- The part closes the front of an incubator shaker's cabinet below the lid and supports a plastic control bezel.
- Positions in mm: x from the centre plane, y forward from the cabinet's rear face, z up from the bench.
- Front face at y = 715, between side panels whose inner faces are at x = ±273.1.
- The chamber floor, top at z = 132, meets its rear face. The base channel behind ends at y = 710, with sides up to z = 75. Two feet of the base run forward below z = 18.8.
- The bezel's inner faces are at z = 187 and z = 23 at y = 715, and close toward each other by 3° each going forward. Its M4 screws are at y = 737: x = 0, ±222 above, x = ±170 below.
- A cable to the bezel passes in a 19 mm grommet at x = 120, z = 60.
- Load: the bezel, and key presses of about 5 N.
- Make 400 a year; spilled culture and 70% ethanol reach the chamber side.

A bezel of thin plastic needs support along its top and bottom, and the cabinet needs a closed front. I make both from one folded steel sheet, 1.9 mm thick, laser-cut, spot-welded into the cabinet and powder-coated.

The upper and lower edges fold forward into lips that reach y = 744. They lean 3° like the bezel's skin. Square lips would push 29 × tan 3° = 1.5 mm into it at their tips and bend the plastic out of shape. The lips end 7 mm beyond the screw line, enough for clinch nuts of 7.9 mm diameter. Their outer corners are cut off at 45°.

The sides fold the other way, 17 mm rearward, to lie on the side panels. These flanges start at z = 80, 5 mm above the base's sides, so the cabinet can be lowered over the base.

Above the chamber floor the wall forms a 55 mm sill. Spot welds alone would let a spill through, so the seams with the floor and the side panels are caulked with silicone after coating. The side flanges end at z = 179, so the sill holds back a spill up to 179 - 132 = 47 mm deep.

The model, in build123d:

```python
"""Front wall."""

from math import cos, radians, sin, tan
from build123d import *

PANEL_T = 1.9
BEND = 2 * PANEL_T
HALF_W = 275
TOP = 546
FRONT = 715
INSIDE = HALF_W - PANEL_T
RIM = [(265, TOP), (420, 249), (FRONT, 189)]  # the edge that the lid shuts on: tower, knee, front
LAP = 17
BASE_RIM = 75
GROMMET_HOLE = 19
NUT_HOLE = 5.4
FRONT_GROMMET = (120, 60)
BEZEL_Z = (20, 190)
BEZEL_T = 3
BEZEL_DRAFT = 3
BEZEL_SCREW_Y = 737
BEZEL_TOP_X = (-222, 0, 222)
BEZEL_LOW_X = (-170, 170)
UP = (Align.CENTER, Align.CENTER, Align.MIN)


def at_x(x):
    return Plane.YZ.offset(x)


def at_y(y):
    """Looks toward the rear."""
    return Plane.XZ.offset(-y)


def at_z(z):
    return Plane.XY.offset(z)


def outline(*corners):
    """A face through corners (u, v) or (u, v, radius)."""
    face = Face(Wire.make_polygon([c[:2] for c in corners]))
    for u, v, radius in (c for c in corners if len(c) > 2):
        face = face.fillet_2d(radius, [face.vertices().sort_by_distance((u, v, 0))[0]])
    return face if face.normal_at().Z > 0 else -face


def beside(points, gap):
    """The line that runs gap to the left of points."""
    p = [Vector(q) for q in points]
    left = [(b - a).normalized().rotate(Axis.Z, 90) for a, b in zip(p, p[1:])]
    return [tuple(q + (m + n) * (gap / (1 + m.dot(n))))[:2] for q, m, n in zip(p, left[:1] + left, left + left[-1:])]


def bent(plane, points, width, t=PANEL_T, r=None):
    """Adds sheet that is bent along points, lies to their left, and is width wide about plane."""
    r, p = r or t, [Vector(q) for q in points]
    lefts = [(b - a).cross(c - b).Z > 0 for a, b, c in zip(p, p[1:], p[2:])]
    near, far = ([line[0], *[(*q, r + t * (left == outer)) for q, left in zip(line[1:], lefts)], line[-1]] for line, outer in ((points, True), (beside(points, t), False)))
    extrude(plane.offset(-width / 2) * outline(*near, *far[::-1]), width)


def holes(plane, points, d, depth):
    """Cuts holes that reach depth to both sides of plane."""
    with Locations(*[plane * Pos(*p) for p in points]):
        Cylinder(d / 2, 2 * depth, mode=Mode.SUBTRACT)


def bezel_skin(y, side):
    """Height of the bezel's top (side 1) or underside (side 0) at y."""
    return BEZEL_Z[side] + (1 - 2 * side) * (y - FRONT) * tan(radians(BEZEL_DRAFT))


def bezel_seat(side):
    lean = radians(BEZEL_DRAFT)
    return Plane((0, BEZEL_SCREW_Y, bezel_skin(BEZEL_SCREW_Y, side)), x_dir=(1, 0, 0), z_dir=(0, sin(lean), (2 * side - 1) * cos(lean)))


tip, low, high = BEZEL_SCREW_Y + 7, BASE_RIM + 5, RIM[2][1] - 10
with BuildPart() as p:
    bent(at_x(0), [(y, bezel_skin(y, 1) - BEZEL_T - 0.02) for y in (tip, FRONT - PANEL_T)] + [(y, bezel_skin(y, 0) + BEZEL_T + 0.02) for y in (FRONT - PANEL_T, tip)], 2 * (INSIDE - BEND))
    bent(at_z((low + high) / 2), [(INSIDE, FRONT - LAP), (INSIDE, FRONT), (-INSIDE, FRONT), (-INSIDE, FRONT - LAP)], high - low)
    with Locations(*[(s * INSIDE, tip) for s in (-1, 1)]):
        Box(36, 36, BEZEL_Z[1], rotation=(0, 0, 45), align=UP, mode=Mode.SUBTRACT)
    for side, places in enumerate((BEZEL_LOW_X, BEZEL_TOP_X)):
        holes(bezel_seat(side), [(x, 0) for x in places], NUT_HOLE, 6)
    holes(at_y(FRONT), [FRONT_GROMMET], GROMMET_HOLE, PANEL_T)

result = p.part
```
